Ten M10 x 40 screws, class 12.9, hold a cast aluminium robot link to its shoulder reducer. Their heads would bear straight on the casting, and I want something between that spreads the load.

The screws stand on a 104 mm circle, the first at 18° from the link's cross axis. Their heads are 16 mm across. The casting is 18 mm thick there, and the reducer's threads are 20 mm deep; keep at least 15 mm of engagement. The seat is a flat, milled face 126 mm across, with a grease plug in its centre that needs 30 mm free for the key.

The joint passes 1,500 N m at its peak, by friction alone, in both directions. Allow a friction factor of 0.15. It sits in the open in a dusty hall. Quantity: 300 a year.

Friction at 52 mm radius asks 1,500 / (0.052 × 10 × 0.15) = 19.2 kN from each screw. Tightened to 50 N m, at a thread and head friction of 0.12, each pulls about 30 kN, 1.5 times the need. A bare 16 mm head over an 11 mm hole bears on 106 mm², which puts 283 MPa on cast aluminium.

One flat ring under all ten heads solves this. It is 5 mm thick, 124 mm outside and 84 mm inside. The load spreads at about 45°, to 26 mm round each screw, and the 20 mm width of the ring uses most of that. At the same force the casting then sees 30,000 / 370 = 81 MPa.

The ring fits the 126 mm seat and leaves the grease plug free. With 5 mm of ring and 18 mm of casting, a 40 mm screw still engages 17 mm.

It is laser cut from S235 with its ten 11 mm holes, tumbled and zinc plated against rust. Mild steel bears the 283 MPa under the heads. Keep to the 50 N m, though: at the full 80 N m of class 12.9 a screw pulls about 50 kN, and its head puts 470 MPa on the ring, about all that S235 takes. A single ring also can't be left off one screw, as a loose washer can.

CAD program (FreeCAD, mm):

```python
"""Hub ring."""

import math
import FreeCAD as App
import Part
from FreeCAD import Vector

CLEARANCE = {3: 3.4, 4: 4.5, 5: 5.5, 6: 6.6, 8: 9, 10: 11, 12: 13.5}


def polar(radius, angle, u=0, v=0):
    return u + radius * math.cos(math.radians(angle)), v + radius * math.sin(math.radians(angle))


def bolt_circle(across, count, start=0, centre=(0, 0)):
    return [polar(across / 2, start + 360 * k / count, *centre) for k in range(count)]


def disc(d, centre=(0, 0)):
    return Part.Face(Part.Wire(Part.makeCircle(d / 2, Vector(*centre, 0))))


def plate(outline, thickness, *cutouts):
    """A flat piece from z = 0 up, less its cut-outs."""
    up = Vector(0, 0, thickness)
    return outline.extrude(up).cut([cutout.extrude(up) for cutout in cutouts])


def screw_holes(spots, size):
    return [disc(CLEARANCE[size], spot) for spot in spots]


# cycloidal, 80N size
output_circle = 104
output_bolts = 10
output_bolt = 10

WASHER_RING_T, WASHER_RING_W = 5, 2  # the ring's thickness, and its width in screw diameters


def washer_ring():
    """Outline, thickness and cut-outs of the ring under the screws of a reducer's carrier."""
    wide = WASHER_RING_W * output_bolt
    output_spots = bolt_circle(output_circle, output_bolts, 180 / output_bolts)
    return disc(output_circle + wide), WASHER_RING_T, *screw_holes(output_spots, output_bolt), disc(output_circle - wide)


result = plate(*washer_ring())
Part.show(result)
```
